- Closes the outer face of an end block, over a 26 mm bearing bore and six 5.5 mm tool holes on a 38 mm circle about it, at 0, 45, 135, 180, 225 and 315°. Nothing thicker than 2.5 mm may get in.
- All positions are from the bore's centre. The block has M4 threads, 9 mm deep, at 31 mm to each side.
- The block's upper edge is a hump of 25.3 mm radius that runs down into level shoulders 16 mm above centre. The plate should not stand above either.
- The heads of the block's own screws must stay reachable; the nearest counterbore starts 45 mm to the side.
- A shaft end turns 3 mm inside the block's face.
- No load beyond handling. It comes off when the tool holes are needed.
- Indoors, in view, 1,000 a year.

With no load and a flat seat, this is a plain sheet part. Laser cutting needs no tool at 1,000 a year. I use 5052 aluminium, 2.5 mm thick, tumbled and anodised black because it is in view.

The lowest tool holes reach 19 × sin 45° + 2.75 = 16.2 mm below the centre. The lower edge lies 24 mm below it, so they are covered with 7.8 mm to spare. The plate is 76 mm wide, which takes in the two screw holes at ±31 mm and stays 7 mm clear of the nearest counterbore.

At the top the outline repeats the block's 25.3 mm hump and its level shoulders. The screw holes leave 0.25 mm of play each way, so the plate is held down while its screws are tightened, and nothing stands proud. The two 4.5 mm holes take M4 screws. The plate lies flat on the block, so the shaft end keeps its full 3 mm.

The model, in FreeCAD:

```python
"""Bearing cover plate. The bore's centre lies at x = 0, y = 35; y is up, and the face on the block lies at z = 0."""

import math

import FreeCAD as App
import Part
from FreeCAD import Vector

AXIS_Z = 35  # the bore's centre
DECK_Z = 55  # the block's level shoulders lie DECK_T below this
DECK_T = 4
CLEAR = {3: 3.4, 4: 4.5, 5: 5.5, 6: 6.6}
ARCH_R = 28.5
ARCH_T = 3
MILL_R = 5.5  # inside corners that a 10 mm cutter leaves
HUMP_R = ARCH_R - ARCH_T - 0.2
LID_W, LID_Z, LID_T, LID_SCREW_X = 76, 11, 2.5, 31


def paired(*points):
    """Each (x, other) on both sides of the centre plane."""
    return [(side * x, other) for x, other in points for side in (-1, 1)]


def arched(radius, level, half_width, bottom, blend):
    """A slab from bottom to level, with a hump about the bore's centre blended into its top."""
    rise = level + blend - AXIS_Z
    blend_x = math.sqrt((radius + blend) ** 2 - rise ** 2)
    centre = Vector(blend_x, level + blend, 0)
    inward = (Vector(0, AXIS_Z, 0) - centre).normalize()

    # the right-hand blend, from the shoulder to the hump
    foot = Vector(blend_x, level, 0)
    middle = centre + (inward + Vector(0, -1, 0)).normalize() * blend
    head = centre + inward * blend
    left_foot, left_middle, left_head = [Vector(-p.x, p.y, 0) for p in (foot, middle, head)]

    slab = Part.makePolygon([
        left_foot,
        Vector(-half_width, level, 0),
        Vector(-half_width, bottom, 0),
        Vector(half_width, bottom, 0),
        Vector(half_width, level, 0),
        foot,
    ])
    hump = [
        Part.Arc(foot, middle, head).toShape(),
        Part.Arc(head, Vector(0, AXIS_Z + radius, 0), left_head).toShape(),
        Part.Arc(left_head, left_middle, left_foot).toShape(),
    ]
    return Part.Face(Part.Wire(slab.Edges + hump))


plate = arched(HUMP_R, DECK_Z - DECK_T, LID_W / 2, LID_Z, MILL_R).extrude(Vector(0, 0, LID_T))

corners = [
    e for e in plate.Edges
    if abs(abs(e.CenterOfMass.x) - LID_W / 2) < 1e-6 and abs(e.CenterOfMass.z - LID_T / 2) < 1e-6
]
plate = plate.makeFillet(2, corners)

for x, y in paired((LID_SCREW_X, AXIS_Z)):
    plate = plate.cut(Part.makeCylinder(CLEAR[4] / 2, LID_T + 2, Vector(x, y, -1)))

result = plate
Part.show(result)
```
